The rear wall of a rubber impeller pump is a separate plate, so that it can be renewed. The impeller's end rubs on it at 1,740 rpm, and it also holds the fixed half of the shaft seal.

Take the rubbing face as datum. The plate is trapped between two recesses of 76 mm diameter: 2 mm deep in the pump body in front, 1.6 mm deep in the adapter behind. Those two parts must stay 0.4 mm apart when clamped. An O-ring in the body presses on the face at 70 mm diameter. Behind, the adapter's bore is 52 mm.

The seal seat comes in a rubber cup for a 31.75 mm bore. The cup is 8 mm long and its front end must lie 2.5 mm behind the face. The 15.9 mm shaft passes through, and liquid must reach the seal.

Pressure can reach 3.9 bar, in brine or coolant. 2,000 a year.

The recesses and the gap add up to 4 mm, so that is the rim's thickness. Its diameter is 75.95 mm, which lets the plate centre both neighbours with 0.05 mm play.

Stainless 316 stands the brine. The plate is turned from bar, with rim and seat recess in one chucking so that the seal is true to the body. The front is then ground, because rubber rubs on it and an O-ring seals against it.

A hub 42 mm across reaches 11 mm back from the face and surrounds the cup with a 5 mm wall. It clears the adapter's bore by 5 mm all round. The recess opens out over its last 2 mm, so the rubber cup goes in without being cut. In front of the cup a 2.5 mm web remains.

The shaft hole is 18 mm, which leaves about 1 mm round the shaft for liquid to wet the seal.

The model, in CadQuery:

```python
"""Wearplate. Z = 0 is the face that the impeller rubs on."""

import cadquery as cq

IN = 25.4
PLAY = 0.05
CHAMFER = 0.5
LEAD_H = 0.7
LEAD_L = 2
REGISTER_D = 76
PLATE_T, PLATE_HUB_D, PLATE_L, PLATE_WEB, PLATE_HOLE_D = 4, 42, 11, 2.5, 18
CUP_D = 1.25 * IN
PLATE_D = REGISTER_D - PLAY
SHOULDER_R = 1.5

rim, hub, cup, hole = PLATE_D / 2, PLATE_HUB_D / 2, CUP_D / 2, PLATE_HOLE_D / 2
plate = (
    cq.Workplane("XZ")
    .moveTo(hole, 0)
    .lineTo(hole, -PLATE_WEB)
    .lineTo(cup, -PLATE_WEB)
    .lineTo(cup, LEAD_L - PLATE_L)
    .lineTo(cup + LEAD_H, -PLATE_L)
    .lineTo(hub, -PLATE_L)
    .lineTo(hub, -PLATE_T - SHOULDER_R)
    .tangentArcPoint((SHOULDER_R, SHOULDER_R))
    .lineTo(rim, -PLATE_T)
    .lineTo(rim, 0)
    .close()
    .revolve(360, (0, 0, 0), (0, 1, 0))
    .edges(cq.selectors.RadiusNthSelector(-1))
    .chamfer(CHAMFER)
)

result = plate
```
